- One-way valve in a two-stage air ejector. It lets air in through two side windows at low vacuum and shuts them once the vacuum outside is deeper than inside.
- Datum: floor of the plastic cup that houses it; cup bore 10.4 mm.
- Windows: two, opposite each other, 5 mm wide and 6.5 mm high, centred 6.5 mm above the floor.
- At 90 degrees to them, two keys 1.2 mm wide stand 0.8 mm into the bore, up to 12 mm.
- A tube of 5.8 mm at most stands in the middle. From 12 to 15 mm its collar, 9.1 mm across, clamps the part against the bore.
- Up to 0.6 bar across a shut window; it must open on a slight pressure difference. Oil mist from the air supply.
- 6,000 a year.

Opening on a slight pressure difference calls for soft, thin tongues, and oil mist calls for NBR. One moulded sleeve gives both tongues and their mounting, so there is a single piece to handle.

The sleeve is 10.4 mm outside and 14 mm long, with a 0.8 mm wall. Two slits, 4 mm wide, divide its lower 11 mm into tongues that rest on the bore over the windows. Each overlaps its window by at least 2.2 mm on every side. A shut window carries 32.5 mm² x 0.06 = 2 N, which presses the tongue onto its seat.

The slits also straddle the two keys, so the sleeve cannot turn off the windows.

The top 3 mm stay a full ring. The 9.1 mm collar squeezes its wall from 0.8 to 0.65 mm, which holds it without glue. Inside, 1.5 mm remains between tongue and tube, enough for the tongues to swing clear of the windows.

The model, in build123d:

```python
"""Check flap."""

from functools import cache
from build123d import *

CUP_D = 13.4
CUP_BORE = 10.4
FLAP_T = 0.8
FLAP_TIP_Z = 45
FLAP_ROOT_Z = 56
FLAP_END_Z = 59
FLAP_SLIT = 4


def revolved(*outline):
    """A round body from its half section, given as (diameter, z)."""
    with BuildPart() as body:
        with BuildSketch(Plane.XZ):
            Polygon(*[(d / 2, z) for d, z in outline], align=None)
        revolve(axis=Axis.Z)
    return body.part


def ring(outer, bore, z0, z1):
    return revolved((bore, z0), (outer, z0), (outer, z1), (bore, z1))


def slab(x0, x1, y0, y1, z0, z1):
    with BuildPart() as body:
        with Locations((x0, y0, z0)):
            Box(x1 - x0, y1 - y0, z1 - z0, align=Align.MIN)
    return body.part


@cache
def make_flap():
    """A sleeve with two tongues that lie on the second-stage windows.

    The cup's floor is at z = 44, so the sleeve stands from 1 to 15 mm above it.
    """
    with BuildPart() as flap:
        add(ring(CUP_BORE, CUP_BORE - 2 * FLAP_T, FLAP_TIP_Z, FLAP_END_Z))
        add(slab(-CUP_D, CUP_D, -FLAP_SLIT / 2, FLAP_SLIT / 2, FLAP_TIP_Z, FLAP_ROOT_Z), mode=Mode.SUBTRACT)
    return flap.part


result = make_flap()
```
